On top of the robot, children fasten things that they have made: a flag, a cup, a cardboard figure, up to 100 g. We need the surface for that, at least 60 x 45 mm.

It hangs between two upright plates, 3 mm thick, whose inner faces are 69 mm apart. Each has two slots, 8 x 3 mm, 12 mm ahead of and behind the deck's middle. Two hook-and-loop straps, 20 mm wide and 1.2 mm thick, run round the deck from front to rear, with their middles 17 mm either side of the centreline. They mustn't wander sideways. Outside the uprights there is room to 55 mm from the centreline.

A child assembles it by hand, and the robot may be lifted by it. One per robot, 300 a year, indoors.

The uprights' slots call for a 3 mm sheet, and 100 g asks little of it, so the deck is laser-cut MDF. It fills the 69 mm between the uprights and is 54 mm long, which leaves spare room round the 60 x 45 asked for.

At both ends, notches 20.6 mm wide and 2 mm deep take the straps. With 0.3 mm each side they can't wander.

Four tabs go through the uprights. Each is 8.05 mm long where it sits in its 8 mm slot, with a lead-in so that a child can start it. It stands 3.8 mm out of the far side, where a neck takes a rubber band round both tabs of that side. On each edge the neck lies 0.7 mm below the tab's head, which keeps the band on. The band keeps the upright on when the robot is lifted by its deck. The tab ends are 41.3 mm from the centreline, well inside the room given.

The model, in CadQuery:

```python
"""Rack deck."""

import cadquery as cq

LEFT, RIGHT = 1, -1
SIDES = (LEFT, RIGHT)
SHEET = 3                 # set to the batch of MDF before cutting
GRID = 12
GRIP = 0.05               # a tab is so much longer than its slot, with the kerf set on a test piece: some 35 N seat it
TAB_LEAD, TAB_EASE = 0.6, 0.3     # a tab's lead-in, along and across
TAB = 8                   # length of the uprights' slots
TAB_OUT = 3.8             # a banded tab stands so far out of its wall
NECK, NECK_DEPTH = 2, 1   # the notch that a band lies in; its depth is from the tab's full length, and TAB_EASE less from the head
OUTER_ROW = 3 * GRID
DECK_L = 54
DECK_HALF = OUTER_ROW - SHEET / 2
HOOK_LOOP_X = 17
HOOK_LOOP_W = 20
DECK_NOTCH = 2


def banded_tab(width=TAB):
    """A tab along +x from x = 0 that passes one sheet and has a neck for a rubber band. Its head goes through freely, and a lead-in follows."""
    half, end = (width + GRIP) / 2, SHEET + TAB_OUT
    head, waist = half - TAB_EASE, half - NECK_DEPTH
    side = [(0, half), (SHEET - TAB_LEAD, half), (SHEET, head), (SHEET, waist), (SHEET + NECK, waist), (SHEET + NECK, head), (end, head)]
    return (
        cq.Workplane("XY")
        .polyline([*side, *((x, -y) for x, y in reversed(side))])
        .close()
        .extrude(SHEET)
        .edges("|Z and >X")
        .fillet(0.6)
    )


notches = (
    cq.Workplane("XY")
    .rarray(2 * HOOK_LOOP_X, DECK_L, 2, 2)
    .rect(HOOK_LOOP_W + 0.6, 2 * DECK_NOTCH)
    .extrude(SHEET)
)

deck = (
    cq.Workplane("XY")
    .box(2 * DECK_HALF, DECK_L, SHEET, centered=(True, True, False))
    .edges("|Z")
    .fillet(2)
    .cut(notches)
)

for side in SIDES:
    tab = banded_tab().rotate((0, 0, 0), (0, 0, 1), 90 - 90 * side)
    for s in SIDES:
        deck = deck.union(tab.translate((side * DECK_HALF, s * GRID, 0)))

result = deck
```
